- A robot's forearm needs a core between the elbow's fork and the servo that turns the wrist.
- Datum: the elbow axis (x); z runs down the forearm, y rearward.
- Fork: a flat web 28 mm wide whose underside lies at z = 29. Two 2.9 × 13 mm screws come through its 3 mm at x = ±13.
- Servo: 20 wide, its back at z = 82 and its output facing down, on the axis. The case runs from y = -9.5 to 24.5. M2.5 threads in its sides at z = 88.5, y = 0 and 18.5. It goes in from below.
- The forearm's two shells grip a round of 24 mm between z = 63 and 73.
- Load: the elbow servo stalls at 10.6 N m, bending about x.
- 40 a year.

The shells ask for a 24 mm round, so a column of that size runs the whole way from fork to servo. I sinter it in PA12 in one piece with the servo's cradle.

At the top a block 36 × 14 × 12 mm reaches out to the two screws, whose 2.3 mm pilots run right through it. At the bottom a 4 mm floor and 2.9 mm side walls hold the servo. The cradle is open below, so the servo slides straight in.

A 14 mm bore lightens the column by about 8 g and lets loose powder out. What remains has 1,200 mm³ against bending, so 10.6 N m gives 9 MPa.

The screws are the weaker point. They lie on the line of the elbow axis, so the column's edge, 12 mm away, is their only lever. At stall they share about 880 N. Pull-out from the nylon is to be tested.

The part in FreeCAD (millimetres):

```python
"""Forearm socket. The origin lies on the elbow axis; z points up the forearm here, so the brief's z values are negative."""

import FreeCAD as App
import Part
from FreeCAD import Vector

X = Vector(1, 0, 0)
Z = Vector(0, 0, 1)
SIDES = {"left": 1, "right": -1}
CLEAR = {2.5: 2.9}
PILOT = {2.9: 2.3}  # for thread-forming screws in nylon


def block(x0, x1, y0, y1, z0, z1):
    return Part.makeBox(x1 - x0, y1 - y0, z1 - z0, Vector(x0, y0, z0))


def rod(start, way, d, length):
    """A cylinder from start along way: added it is a boss, subtracted a hole."""
    return Part.makeCylinder(d / 2, length, start, way)


BUS_WIDE, BUS_LONG, BUS_DEEP, BUS_NOSE = 20, 34, 26, 9.5
HORN, CRADLE, CRADLE_PLAY = 4, 3, 0.1

YOKE_DROP, YOKE_T = 26, 3  # inner face of the web, thickness
WEB_SCREWS = 13
FOREARM_TWIST = App.Placement(Vector(0, 0, -112), App.Rotation(Vector(0, 1, 0), 180))
COLUMN_D = 24


def cradle():
    """Walls and floor under a bus servo, in the servo's frame."""
    x, far, back = BUS_WIDE / 2, BUS_LONG - BUS_NOSE, -HORN - BUS_DEEP
    low = -HORN - 0.75 * BUS_DEEP
    body = block(-x - CRADLE, x + CRADLE, -BUS_NOSE, far, back - 4, back + BUS_DEEP / 2)
    tools = [block(-x - CRADLE_PLAY, x + CRADLE_PLAY, -BUS_NOSE, far, back, 0)]
    for y in (far - 6, 0):
        for side in SIDES.values():
            tools.append(rod(Vector(side * x, y, low), X * side, CLEAR[2.5], CRADLE))
    return body.cut(tools)


def make_forearm_socket():
    top = -YOKE_DROP - YOKE_T
    floor = FOREARM_TWIST.Base.z + HORN + BUS_DEEP + 3
    start = Vector(0, 0, top)

    socket = cradle().transformed(FOREARM_TWIST.toMatrix())
    column = rod(start, -Z, COLUMN_D, top - floor)
    web = block(-WEB_SCREWS - 5, WEB_SCREWS + 5, -7, 7, top - 12, top)
    socket = socket.multiFuse([column, web]).removeSplitter()

    tools = [rod(Vector(side * WEB_SCREWS, 0, top), -Z, PILOT[2.9], 12) for side in SIDES.values()]
    tools.append(rod(start, -Z, 14, top - floor + 4))
    return socket.cut(tools).removeSplitter()


result = make_forearm_socket()
Part.show(result)
```
